- A scrubber's rubber side skirt wears out and is changed on site. This part presses it evenly against its steel backing.
- Skirt: 4 mm thick, 475 mm long. Datum: its top edge and rear end.
- Holes in skirt and backing: six, 15 mm below the top edge, the first 25 mm from the end, then 85 mm apart, for M4 screws.
- The backing reaches 32 mm below the top edge; rubber below that must bend freely.
- The machine's side limit is 8 mm outside the skirt's outer face, screw heads (2.2 mm high) included.
- Pull on the skirt: 25 N.
- Wet floor, detergent, grit.
- 800 a year.

Six screw heads alone would dimple the rubber and let it gape over the 85 mm between them. A steel strip spreads their force. It runs the skirt's full 475 mm, so neither end can curl.

It is 26 mm high, from 2 to 28 mm below the skirt's top edge. That puts the screws on its centre line, so the strip presses equally on both sides of the row. It ends 4 mm above the backing's lower edge, and the rubber bends over the backing.

I take 3 mm S235, cut by laser with 4.5 mm holes. With the 2.2 mm heads it stands 5.2 mm out, inside the 8 mm allowed. Corners are rounded by 3 mm and the cut edges broken before powder coating, since the strip is on the outside where people handle it.

The part in CadQuery (millimetres):

```python
"""Clamp strip. The skirt's rear end is at X = 90 and its top edge at Z = 80, with Z up; Y = 0 is the middle of the strip's thickness."""

import cadquery as cq

SKIRT_X = (90, 565)
STRIP_Z = 65

STRIP_X = [SKIRT_X[0] + 25 + 85 * k for k in range(6)]

thickness = 3

result = (
    cq.Workplane("XZ", origin=((SKIRT_X[0] + SKIRT_X[1]) / 2, 0, STRIP_Z))
    .box(SKIRT_X[1] - SKIRT_X[0], 78 - 52, thickness)
    .edges("|Y")
    .fillet(3)
    .cut(
        cq.Workplane("XZ")
        .pushPoints([(x, STRIP_Z) for x in STRIP_X])
        .circle(4.5 / 2)
        .extrude(thickness, both=True)
    )
)
```
